Two aluminium plates carry the ends of a hoist's sprocket shaft. Three identical pieces hold the plates apart and line the outer one up with the gearbox. 180 a year; please design that piece.

The plates' inner faces are 94 mm apart. Each has a 13 mm seat for the piece, 3.5 mm deep, bored in the same set-up as the shaft's own seats. An M8 screw passes through the outer plate and along the piece's axis into a thread in the other plate. It is tightened to about 16 kN.

A plastic chain guide stands with its edge 10 mm from the piece's axis. The plates also hang from a common support, so the chain's pull reaches the piece only as a small side load. It sits inside a closed housing, dry, and is never taken out in normal service.

What counts here is length and concentricity, so this is a lathe part. I use 18 mm bar in 6061-T6 as drawn. Its 9 mm radius leaves 1 mm to the chain guide.

Each end has a spigot, 12.98 mm across and 3 mm long, that drops into the plate's seat. The seat is 3.5 mm deep, so the spigot never touches bottom and the shoulders, 94 mm apart, set the distance. Without spigots the outer plate could shift by the screws' clearance, and the shaft's bearing would sit out of line.

An 8.5 mm hole for the screw is drilled half way from each end, since one drill through 100 mm would wander.

The screw's 16 kN presses on the shoulder ring, about 105 mm² between the spigot and the edge's chamfer: 152 MPa, below the alloy's yield of about 240. The body itself sees 81 MPa.

The part in CadQuery (millimetres):

```python
"""Pillar."""

import cadquery as cq

BEARING_FIT = 0.02
Y_PLATE = 47
PILLAR = 18
PILLAR_SPIGOT = (13, 3)


def turned(*profile):
    """A turned part, from half its section as (diameter, z), revolved about z."""
    points = [(diameter / 2, z) for diameter, z in profile]
    return cq.Workplane("XZ").polyline(points).close().revolve(360, (0, 0), (0, 1))


PILLAR_BORE = 8.5


def pillar_steps():
    """A spigot at each end; z = 0 is the middle."""
    spigot, tip = PILLAR_SPIGOT[0] - BEARING_FIT, Y_PLATE + PILLAR_SPIGOT[1]
    end = [(PILLAR, Y_PLATE - 0.3), (PILLAR - 0.6, Y_PLATE), (spigot, Y_PLATE), (spigot, tip - 0.5), (spigot - 1, tip)]
    return [*[(d, -z) for d, z in end[::-1]], *end]


steps = pillar_steps()
result = turned(*steps, (PILLAR_BORE, steps[-1][1]), (PILLAR_BORE, steps[0][1]))
```
